- Removable back cover of a robot's torso, z 780.5 to 1,180. Datum: pan axis, floor; back to +y.
- It continues the waist's outline at z 780: (±177, 14), (±179, 58), (±152, 105), (±85, 133), (0, 139). At z 1,180, under the lid's rim: (±203, 18), (±206, 60), (±181, 118), (±106, 155), (0, 163).
- It meets the front cover at y 44, with a 0.5 mm gap.
- A connector panel, 200 by 250 mm, faces back at y 144, centred on z 1,000, and must stay reachable.
- Two M4 screws at x ±80, z 1,140 hold it from outside. They enter two blocks, 15 mm high, under a plate at z 1,148; the blocks' faces lean 3.4° with the back. At the foot, the lower rib clicks onto two posts.
- Ribs are bonded inside at z 784 and 1,154, and a handset cradle outside at z 835.
- It slides off backwards with the lid in place.
- Flame-retardant; wiped with disinfectant.
- 100 a year.

The cover is a shallow, curved dish that opens forward, which is an easy shape to thermoform. At 100 a year one simple form pays. I take flame-retardant ABS with a finished wall of 4 mm, and paint it. The sheet must start thicker, because it thins as it stretches. With the two ends that are trimmed off, the form has about 0.27 m² of surface over a mouth of 0.154 m², or 1.75 times as much, so an average wall of 4 mm takes 7 mm sheet.

The joint at y 44 lies close to the torso's widest line, so the shell releases from its form and later slides straight back off the robot. The surface runs in straight lines from the waist's outline to the one under the lid.

The panel's opening is routed to 204 by 254 mm, which leaves 2 mm all round for the spread of a formed part. 

The two screw holes are 5 mm for M4 screws. That is half a millimetre more than usual, so the shell can be shifted until its gaps are even. They are drilled square to the leaning back, so the heads sit flat. The bonded ribs stiffen the edges, so the wall needs none of its own.

The part in CadQuery (millimetres):

```python
"""Torso rear."""

import math
import cadquery as cq

WALL = 4
SEAM = 0.5
PAINT = 0.1
TORSO_Z = 780
LID_Z = 1180
WAIST_LINE = [(0, -114), (55, -113), (105, -103), (145, -72), (167, -28), (177, 14), (179, 58), (152, 105), (85, 133), (0, 139)]
TORSO_LINE = [(0, -116), (60, -115), (112, -106), (155, -76), (185, -27), (203, 18), (206, 60), (181, 118), (106, 155), (0, 163)]
SPLIT_Y = 44  # the torso's two shells meet along its widest line
SHELL_BLOCK = (28, 15)
SHELL_BLOCK_AT = 80
BACK_LEAN = 3.4
TOP_Z = 1148
BAY = (200, 250)
BAY_Z = 1000
CLEARANCE = {3: 3.4, 4: 4.5, 5: 5.5, 6: 6.6}


def station(path, along):
    """The place that lies so far along a line of points, with its y pointing inward."""
    for p, q in zip(path, path[1:]):
        if along <= (q - p).Length:
            angle = math.degrees(math.atan2(q.y - p.y, q.x - p.x))
            return cq.Location(p + (q - p).normalized() * along, cq.Vector(0, 0, 1), angle)
        along -= (q - p).Length


def loop(half, z):
    """Points round a symmetric outline, anticlockwise from the middle of the back."""
    marks = [*(cq.Vector(-x, y, z) for x, y in half[::-1]), *(cq.Vector(x, y, z) for x, y in half[1:-1])]
    spline = curve(marks)
    return [spline.positionAt(k / 2, mode="parameter") for k in range(2 * len(marks))]


def curve(points):
    """A closed spline that crosses the middle of the back square, so that both halves are alike."""
    across = (points[1] - points[-1]) * 0.5
    return cq.Edge.makeSpline(
        [*points, points[0]],
        tangents=[across, across],
        parameters=[float(k) for k in range(len(points) + 1)],
        scale=False,
    )


def tangents(points):
    spline = curve(points)
    return [spline.tangentAt(float(k), mode="parameter") for k in range(len(points))]


TORSO = ((WAIST_LINE, TORSO_Z), (TORSO_LINE, LID_Z))


def skin(cover, z, depth=0):
    """The level outline of the waist or torso, so deep under its outside."""
    (low, z0), (high, z1) = cover
    start = loop(low, z0)
    rises = [(b - a) * (1 / (z1 - z0)) for a, b in zip(start, loop(high, z1))]
    points = [a + rise * (z - z0) for a, rise in zip(start, rises)]
    inward = [cq.Vector(-t.y, t.x, 0) for t in tangents(points)]
    return curve([p + n * (depth * math.hypot(1, rise.dot(n))) for p, n, rise in zip(points, inward, rises)])


def skin_line(cover, z):
    return skin(cover, z).positions([0.5 + k / 1200 for k in range(601)])


def length(path):
    return sum((q - p).Length for p, q in zip(path, path[1:]))


def cover_body(cover, depth=0, past=0):
    levels = (cover[0][1] + SEAM - past, cover[1][1] + past)
    wires = [cq.Wire.assembleEdges([skin(cover, z, depth)]) for z in levels]
    return cq.Workplane(obj=cq.Solid.makeLoft(wires, True))


BACK_LINE = skin_line(TORSO, TOP_Z)
SHELL_BLOCK_PLACE = station(BACK_LINE, length(BACK_LINE) - SHELL_BLOCK_AT) * cq.Location(cq.Vector(0, WALL + 0.15, 0))
# the middle of a block's leaning face
SHELL_FACE = cq.Location(cq.Vector(0, 0, 0), cq.Vector(1, 0, 0), BACK_LEAN) * cq.Location(cq.Vector(0, 0, -SHELL_BLOCK[1] / 2))
SHELL_SCREW = SHELL_BLOCK_PLACE * SHELL_FACE * cq.Location(cq.Vector(0, -WALL - 0.15 - PAINT, 0))

rear_half = (
    cq.Workplane("XY", origin=(0, SPLIT_Y + SEAM / 2, TORSO_Z - 50))
    .box(500, 200, 500, centered=(True, False, False))
)

bay_window = (
    cq.Workplane("XY", origin=(0, TORSO_LINE[-1][1] - 16, BAY_Z))
    .box(BAY[0] + 4, 48, BAY[1] + 4)
    .edges("|Y")
    .fillet(4)
)

bore = (
    cq.Workplane("XZ", origin=(0, -0.5, 0))
    .circle((CLEARANCE[4] + 0.5) / 2)
    .extrude(-(WALL + 1.5))
)
screw_hole = cq.Workplane(obj=bore.val().moved(SHELL_SCREW))

shell = (
    cover_body(TORSO)
    .cut(cover_body(TORSO, WALL, 1))
    .intersect(rear_half)
    .cut(bay_window)
    .cut(screw_hole)
    .cut(screw_hole.mirror("YZ"))
)

result = shell
```
